A removable board holder hooks over two parallel bars, and this is one of them; each machine has two, so 800 are made a year. Measured from the face of a first upright, through whose 5 mm plate an M8 x 20 screw holds the bar's end, the bar passes a 16.3 mm hole in a second upright at 44 to 49 mm. A hook plate with a 16.4 mm slot sits at 1 to 4 mm, and a second one, 3 mm thick with an 8.4 mm slot, at 110 mm, where an M8 star knob may clamp it. The worst load is about 250 N across the bar at the outer hook, and the bars are wetted daily and handled with dough on them.

The outer hook hangs 62.5 mm beyond the second upright, so the bar bends there with 250 x 62.5 = 15.6 N m. At 16 mm diameter that is 39 MPa, far below the yield of 304, which I choose because the bar is wet every day. Bright 16 mm bar needs no turning on its long surface.

The inner end has an M8 thread 18 mm deep, room for the 15 mm of screw that comes through the upright. The outer end is turned down to an M8 stud 18 mm long, which leaves 15 mm for the knob behind the 3 mm hook plate.

Between bar and stud there is a short cone, 1.5 mm long and 2.5 mm deep. It leads the narrow slot onto the stud when somebody hangs the holder by feel, and still leaves a flat ring for the plate to clamp against.

The model, in FreeCAD:

```python
"""Holder bar. Screwed to one upright, through the other; the M8 stud takes a cheek and the star knob."""

import FreeCAD as App
import Part
from FreeCAD import Vector

PITCH = {3: 0.5, 4: 0.7, 5: 0.8, 6: 1.0, 8: 1.25, 10: 1.5}
CARRIAGE_X = 0
UPRIGHT_IN = 22
BAR_D = 16
STUD_L = 18
BAR_TAP = 18
CHEEK_X = (CARRIAGE_X - UPRIGHT_IN + 1, 88)
BAR_CONE = (2.5, 1.5)  # leads the outer cheek from the bar to its stud
UP = Vector(0, 0, 1)
BAR_L = CHEEK_X[1] - CARRIAGE_X + UPRIGHT_IN


def bore(part, places, d, depth):
    """Holes that go up into the part from each place."""
    for place in places:
        part = part.cut(Part.makeCylinder(d / 2, depth, place, UP))
    return part


def tapped(part, places, d, depth):
    """Blind threads, drilled three pitches deeper."""
    part = bore(part, places, d, depth)
    return bore(part, places, d - PITCH[d], depth + 3 * PITCH[d])


def half_section(*points):
    """A turned outline (radius, z), ready to revolve about z."""
    corners = [Vector(r, 0, z) for r, z in points]
    return Part.Face(Part.makePolygon(corners + corners[:1]))


r = BAR_D / 2
bar = half_section((0, 0), (r - 0.5, 0), (r, 0.5), (r, BAR_L - BAR_CONE[1]), (r - BAR_CONE[0], BAR_L), (4, BAR_L),
                   (4, BAR_L + STUD_L - 1), (3, BAR_L + STUD_L), (0, BAR_L + STUD_L)).revolve(Vector(0, 0, 0), UP, 360)
bar = tapped(bar, [Vector(0, 0, 0)], 8, BAR_TAP)

result = bar
Part.show(result)
```
